If someone leaves a battery lock open, the drone's hatch must refuse to close. This part goes under the hatch's smooth plastic crown, one over each of two locks; make one shape do for both.

Datum: the lock's pivot axis, with Z = 0 on the crown's underside. Shut, the lock bar points along -X, 33 mm long and 17 mm wide, with an upright wing on its edge from Y = -8.5 to -6. Open, it has turned so that the wing runs along -Y, between X = 6 and 8.5. The wing's top is at Z = -10.4 at the front lock and -5.5 at the rear. Beyond X = 8.5 a fixed stop reaches up to Z = -17.

A shut bar must also be kept from shaking open. Expect 50 N when a hand forces the hatch. It pushes at the tail, 400 mm from the hatch's hinge at the nose; the wing of an open front bar lies only 112 mm from that hinge. No screws may pierce the crown. 200 a year.

One upright blade can do both jobs. It is 2 mm thick and runs from X = -33 to 9.5, with its inner face at Y = -10. Beside a shut bar it stands 1.5 mm from the wing, so the bar can barely turn. Above an open bar it crosses the wing, and the hatch stays up.

The blade reaches down to Z = -15.5. That overlaps the front wing by 5 mm and still leaves about 1.5 mm over the fixed stop, so the same part fits both locks.

The forcing hand loads the blade along its height, and the hatch is its lever: at the front lock 50 N becomes 50 × 400 / 112 = 179 N. On a 2 × 2.5 mm crossing that is 36 MPa. Sintered PA12 bears about 45 MPa, so the blade holds, but with only a quarter in hand. Two ribs, 1.6 mm thick, keep it upright. A 36 × 16 × 1.5 mm pad is bonded to the crown. Sintering makes it without a tool.

CAD program (build123d, mm):

```python
"""Lock guard. Bonded under the hatch, over a lock's pivot: its blade flanks the wing of a shut bar, and lands on that of an open one."""

from build123d import *

LOCK_L = 33
LOCK_W = 17
GUARD_DROP = 15.5


def block(xs, ys, zs, r=0, mode=Mode.ADD):
    """A pad or pocket between limits, with upright corners of radius r."""
    xs, ys, zs = sorted(xs), sorted(ys), sorted(zs)
    box = Solid.make_box(xs[1] - xs[0], ys[1] - ys[0], zs[1] - zs[0], Plane((xs[0], ys[0], zs[0])))
    add(box.fillet(r, box.edges().filter_by(Axis.Z)) if r else box, mode=mode)


def about(width, middle=0):
    return middle - width / 2, middle + width / 2


blade = -LOCK_W / 2 - 1.5
with BuildPart() as p:
    block((-LOCK_L, 3), about(16, blade - 3), (-1.5, 0), 2)
    block((-LOCK_L, LOCK_W / 2 + 1), (blade - 2, blade), (-GUARD_DROP, -1))
    for x in (6 - LOCK_L, 0):
        with BuildSketch(Plane.YZ.offset(x)):
            Polygon((blade - 10, -1), (blade - 1, -GUARD_DROP), (blade - 1, -1), align=None)
        extrude(amount=0.8, both=True)

result = p.part
```
